Design the tread for the driven wheels of an indoor delivery robot. The axle runs 75 mm above a smooth floor. The aluminium rim is 96 mm across and 42 mm wide. Round its middle runs a rib 5 mm high, 36 mm wide at its foot and 26 mm at its top.

Each wheel is pressed down with 250 N, and now and then with 920 N when the laden robot rides over a crest. The motor can put 27 N m into it. The robot turns on the spot, so the tread also scrubs sideways with up to 150 N. We count on a friction of 0.6. Around the wheel there is a housing 50 mm wide with room for 162 mm across. We need 200 a year.

Grip is the point here, and the tread must never creep on the rim. Rubber cured onto the aluminium, which is first blasted and coated with a bonding agent, gives both. A separate ring, stretched on, could slip round under the motor's torque or roll off in a turn.

The axle's height sets the outside at 150 mm, which leaves 22 mm of rubber over the rib to soak up floor joints. Beside the rib, under the rounded shoulders, it is 17 to 24 mm thick. At 27 N m the bond at the 96 mm seat carries 27,000/48 = 560 N over 12,700 mm², or 0.04 MPa. The rubber's inside follows the rib, which holds it against the sideways scrub even if the bond starts to fail.

It is as wide as the rim, 42 mm. The shoulders are rounded to 10 mm, so turning on the spot doesn't drag a sharp edge, and a flat of 22 mm is left to run on. The mould parts at the middle of the tread.

The model, in build123d:

```python
"""Tyre, lying on its side: the axle is the Z axis, and one side of the tyre is z = 0."""

from build123d import *

WHEEL_D = 150
WHEEL_W = 42
TYRE_R = 10
RIM_D = 96
RIM_RIB = (26, 5)


def span(x0, x1, y0, y1, radius=0, mode=Mode.ADD):
    """A rectangle between those limits, in the sketch at hand."""
    face = Face(Wire.make_polygon([(min(x0, x1), min(y0, y1)), (max(x0, x1), min(y0, y1)), (max(x0, x1), max(y0, y1)), (min(x0, x1), max(y0, y1))]))
    add(face.fillet_2d(radius, face.vertices()) if radius else face, mode=mode)


def tyre_seat():
    """The rim's outside, with a rib that the rubber grips."""
    width, rise = RIM_RIB
    with BuildSketch(Plane.XZ) as half:
        span(0, RIM_D / 2, 0, WHEEL_W)
        with Locations((RIM_D / 2, WHEEL_W / 2)):
            Polygon((0, -width / 2 - rise), (rise, -width / 2), (rise, width / 2), (0, width / 2 + rise), align=None)
    return half.sketch


with BuildPart() as tyre:
    with BuildSketch(Plane.XZ) as half:
        span(RIM_D / 4, WHEEL_D / 2, 0, WHEEL_W)
        fillet(half.vertices().group_by(Axis.X)[-1], TYRE_R)
    revolve(axis=Axis.Z)
    revolve(tyre_seat(), Axis.Z, mode=Mode.SUBTRACT)

result = tyre.part
```
